Behind the lower rear opening of a vacuum machine's cabinet stand transformers at up to 8 kV, and a guard must keep hands out while staff look through it for water leaks; 20 are needed a year, one per machine. Measured from a corner post's inner face and the top of the bottom sill, the opening runs 595 mm sideways to a socket plate; an upper pane 5 mm thick overlaps the guard's outer face from 264 mm up, with M6 screws 278 mm up at 282 and 537 mm; and two steel cleats on the same face, flush with the sill's rear, have M6 screws 20 mm up at 37 and 567 mm. Four water hoses, up to 12 mm thick, pass through with their centres between 195 and 237 mm sideways and 150 to 165 mm up, and the room may warm by 20 °C.

Staff have to see through the guard, so it is clear acrylic, 5 mm thick and cut by laser in one flat piece of 590 × 292 mm. It reaches down to the sill's rounded edge, so its screws carry its weight of about 1 kg, and it keeps 2 mm off the post. Its top edge runs 28 mm up behind the upper pane, so no slot is left between the two.

Acrylic grows more than the steel it is fixed to: over the 530 mm between the foot screws and 20 °C, by 58 × 10⁻⁶ × 530 × 20 = 0.6 mm. The four screw holes are therefore 7.5 mm for M6 screws, and wide washers spread the clamping force.

Each hose passes through a round hole of its own, 14 mm wide, which is 2 mm more than the thickest hose. A single window for all four would be 70 × 65 mm; the hoses would fill only about a tenth of it, and a hand would fit through beside them toward the 8 kV. Beside a hose in its own hole not even a finger of 12 mm fits: a hose of only 5 mm leaves 9 mm. The centres lie 195, 209, 223 and 237 mm sideways and by turns 150 and 165 mm up, which leaves 6.5 mm of acrylic between the holes. Round holes also have no sharp inside corner, which would start a crack in acrylic.

A 12 mm hose fits its hole only up to about 15° off square: 12 / cos 15° + 5 × tan 15° = 13.8 mm. Whoever lays the hoses is therefore asked to lead them straight through these centres, and to thread them before their ends are joined up.

The model, in OpenSCAD:

```openscad
// Lower pane, the guard. It lies flat with its outer face on z = 0 and its height along y.
// The post's inner face is at x = 387, from which sideways runs toward -x; the sill's top is at y = 100.

$fn = 96;

TUBE = 50;
FRAME_LEFT = -376;
CABINET_W = 813;
FRAME_Z = 50;
CABINET_RIGHT = FRAME_LEFT + CABINET_W;
FRAME_TOP = FRAME_Z + TUBE;
SOCKET_PLATE_XS = [-368, -208];
PANE_T = 5;
PANE_LAP_Z = 378;
PANE_LAP_XS = [-150, 105];
PANE_SILL_XS = [-180, 350];
PANE_FOOT_Z = 120;
PANE_BOLTS = [
    for (x = PANE_LAP_XS) [x, PANE_LAP_Z],
    for (x = PANE_SILL_XS) [x, PANE_FOOT_Z]
];
HOSE_HOLE_D = 14;  // 2 more than the thickest hose, to keep hands out
HOSE_HOLES = [[192, 250], [178, 265], [164, 250], [150, 265]];

// A rectangle from xs[0] to xs[1] and ys[0] to ys[1], its corners rounded to r.
module oblong(xs, ys, r) {
    offset(r = r)
        translate([xs[0] + r, ys[0] + r])
            square([xs[1] - xs[0] - 2 * r, ys[1] - ys[0] - 2 * r]);
}

module lower_pane() {
    linear_extrude(height = PANE_T)
        difference() {
            oblong([SOCKET_PLATE_XS[1] + 3, CABINET_RIGHT - TUBE - 2], [FRAME_TOP, PANE_LAP_Z + 14], r = 2);
            for (p = HOSE_HOLES)  // the water hoses enter here, each by its own hole
                translate(p) circle(d = HOSE_HOLE_D);
            for (p = PANE_BOLTS)
                translate(p) circle(d = 7.5);
        }
}

lower_pane();
```
